- Ends the travel of a grinder's feed screw: fixed to the screw's tip, it runs against the nut before the thread can leave it.
- Each machine has two such screws, so 600 are needed a year.
- Screw: Tr16 x 2, with a flat end 13 mm across and an M6 thread in its centre, for a cap screw with a 10 mm head.
- Nut: bronze, with a flat end. Its bore there is up to 17 mm.
- Room: 15 mm all round the screw's axis.
- Load: the nut pushes it away from the screw's end. 50 N on a 125 mm handwheel gives 50 × 62.5 / (7.5 × 0.2), about 2,000 N.
- It turns with the screw, in oil and a little dust.

The washer must be wider than the nut's 17 mm bore and still turn inside a 15 mm radius. At 22 mm it overlaps the nut by 2.5 mm all round, so 2,000 N press the bronze with only 2,000 / 153 = 13 MPa.

The nut pushes near the rim while the screw's head holds the middle, so the washer is bent like a dish. Across a diameter, half the load acts on a lever of about 3.6 mm: 1,000 × 3.6 / (15.4 × 3² / 6) = 156 MPa. At 3 mm thick it stays flat; half that thickness would give four times the stress and bend it.

The bore is 6.6 mm, for the M6 screw.

It is drilled and parted from free-cutting bar, faced, and blackened, which is enough where oil reaches it.

The part in OpenSCAD (millimetres):

```openscad
// Stop washer.

$fn = 96;

eps = 0.01;
clearance_m6 = 6.6;
stop_washer = [22, 3];  // outside diameter, thickness

module make_ring(bore, outside, thick) {
    difference() {
        cylinder(d = outside, h = thick);
        translate([0, 0, -eps])
            cylinder(d = bore, h = thick + 2 * eps);
    }
}

make_ring(clearance_m6, stop_washer[0], stop_washer[1]);
```
